Two half-pins meet end to end inside a rod's eye on a robot, and the gap between their tips decides how tightly a pair of taper roller bearings is loaded. We need the spacer for that gap. Both tips are 60 mm across with a 1 mm chamfer. An M16 screw runs through the middle and clamps them with about 130 kN. The measured gap varies from 0.2 to 1 mm between assemblies, with 0.5 mm as the nominal value. Grease surrounds it and nothing slides. A robot has two such eyes, which makes 400 places to fill each year.

The gap has to be filled by choice at assembly, so this is a plain ring cut by laser from cold-rolled DC01 shim steel. The drawing shows the nominal 0.5 mm; the same outline serves the other sheet thicknesses. A thinner ring lets the pins come closer and raises the bearings' preload.

Its outside is 58 mm, exactly the flat left inside the tips' chamfers, so no edge can reach the bearings. The 17.5 mm hole clears the M16 screw. That leaves about 2400 mm² under 130 kN, or 54 MPa, which soft steel carries without creeping.

CAD program (CadQuery, mm):

```python
"""Tip shim."""

import cadquery as cq

CLEAR = {3: 3.4, 4: 4.5, 5: 5.5, 6: 6.6, 8: 9, 10: 11, 12: 13.5, 16: 17.5}  # ISO 273 medium


class Ring:
    """A bearing or a seal."""

    def __init__(self, bore, d, width, name="", grams=0):
        self.bore = bore
        self.d = d
        self.width = width
        self.name = name
        self.grams = grams


ROD_BEARING = Ring(60, 110, 23.75, "taper roller bearing 30212, 60 x 110 x 23.75", 880)
SHIM_T = 0.5
DRAW_SCREW = 16


def make_tip_shim():  # its thickness sets the preload of the two bearings in a rod's eye
    return (
        cq.Workplane("XY")
        .circle(ROD_BEARING.bore / 2 - 1)
        .circle(CLEAR[DRAW_SCREW] / 2)
        .extrude(SHIM_T)
    )


result = make_tip_shim()
```
